The door drive of a delivery robot must slip when someone forces the door, at 1 N m on the pinion. The steel pinion, with a root diameter of 15.5 mm, turns freely on a 10 mm stem. A disc spring presses it with about 190 N between a 15.5 mm flange and a 21 mm plate, both of which turn with the stem. One of these parts lies on each side of the pinion and passes the torque by friction. It runs dry and indoors, and slips only now and then. 4,000 a year.

Torque comes from friction on two faces, so the ring should lie as far out as its neighbours allow. The flange and the pinion's solid face both end at 15.5 mm, and so does the lining. The 10.2 mm bore leaves 0.1 mm all round on the stem, which centres it.

The mean radius is then 6.4 mm. To slip at 1 N m, the friction must be 1.0 / (2 × 190 × 0.0064) = 0.41. That is high for a dry sheet against steel, so it is the first thing to test; the nut on the spring trims the rest. The pressure is 190 N on 107 mm², or 1.8 MPa.

I cut it by laser from 1 mm phenolic sheet, which needs no tool. It has no tabs or keys: both faces are free to slip, and the two rings are alike.

The model, in FreeCAD:

```python
"""Clutch lining."""

import FreeCAD as App
import Part
from FreeCAD import Vector

LINING = (15.5, 10.2, 1)


def tube(outside, bore, length, z=0):
    base = Vector(0, 0, z)
    return Part.makeCylinder(outside / 2, length, base).cut(Part.makeCylinder(bore / 2, length, base))


result = tube(*LINING)
Part.show(result)
```
